To empty a pool robot, the user lifts its filter basket out by a folding carrier and shouldn't touch the dirt. Design the carrier; 20,000 a year.

Datum: its pivot axis, at the basket's middle; "back" is the way it folds.
- Pivots: basket bosses end at ±118.7 mm, with 3.25 mm holes in which 3 mm headed pins turn. The pins are knurled for 2.6 mm under their heads.
- Folded: it rests on the basket's lid, 9.7 mm above the axis, under a ceiling 21.5 mm above the axis.
- Upright: it must stop there by itself, against 5 mm pegs on the basket's sides, 6 mm back and 8 mm below the axis.
- The opening it passes is ±126 mm wide, pin heads of 1 mm included.
- Load: 45 N in the middle, for a basket still full of water.
- Wet, chlorinated, handled with cold fingers.

With a span of about 240 mm and a low ceiling, stiffness matters most, so this is glass-filled polypropylene, injection moulded.

The bar is 12 mm deep in the direction of the pull and 5 mm thick, so it stays under the ceiling when folded. Grooves on both faces leave an I-section with a 2.2 mm web. At 45 N × 240 mm / 4 = 2,700 N mm and 604 mm⁴, the edge sees 27 MPa.

The bar's long edges are rounded to 1 mm, because a full basket would press square ones into cold fingers with 45 N. The rounding costs 29 of 633 mm⁴, which adds about 1 MPa.

The arms are 4.8 mm thick and lie between 119 and 123.8 mm, which leaves room for the pin heads in the opening. Their holes of 2.98 mm grip the pins, which then turn in the basket. The press is slight because the glass-filled material bears little stretch.

Each arm runs 11 mm past the pivot. That tail meets the peg when the bar is upright, about 71° from rest, so the bar can't fold over to the other side. The mould parts in the bar's middle.

The model, in CadQuery:

```python
"""Bail. It turns about x and reaches along y."""

import cadquery as cq

DRAFT = 1.0
RIB_DRAFT = 0.6  # of the arms
PIN_D = 3
BAIL_X = (119, 123.8)
BAIL_BAR = (36, 48)  # from the pivot
BAIL_T = 5
BAIL_ROUND = 1  # of the bar's edges, which a full basket presses into the fingers
BAIL_ARM = 7
BAIL_PRESS = PIN_D - 0.02  # a slight press: glass-filled, it bears little stretch


def block(u, v, start, end, r, draft=DRAFT):
    """A pad, rib or pocket that spans u and v at its start and narrows by the draft toward its end."""
    (u0, u1), (v0, v1) = u, v
    plane = cq.Plane(
        origin=((u0 + u1) / 2, (v0 + v1) / 2, start),
        xDir=(1, 0, 0),
        normal=(0, 0, 1 if end > start else -1),
    )
    profile = cq.Sketch().rect(u1 - u0, v1 - v0).vertices().fillet(r)
    return cq.Workplane(plane).placeSketch(profile).extrude(abs(end - start), taper=draft)


(inner, outer), (near, far) = BAIL_X, BAIL_BAR

bar = block((-outer + 0.5, outer - 0.5), BAIL_BAR, 0, BAIL_T / 2, r=3)
bar = bar.faces(">Z").edges().fillet(BAIL_ROUND)
arm = block(BAIL_X, (-11, far - 2), 0, BAIL_ARM / 2, r=1.5, draft=RIB_DRAFT)
pocket = block((3 - inner, inner - 3), (near + 2.4, far - 2.4), BAIL_T / 2, 1.1, r=1.5, draft=5)
pin_hole = cq.Workplane("YZ").circle(BAIL_PRESS / 2).extrude(outer + 1, both=True)

result = (
    bar.union(arm)
    .union(arm.mirror("YZ"))
    .cut(pocket)
    .mirror("XY", union=True)
    .cut(pin_hole)
)
```
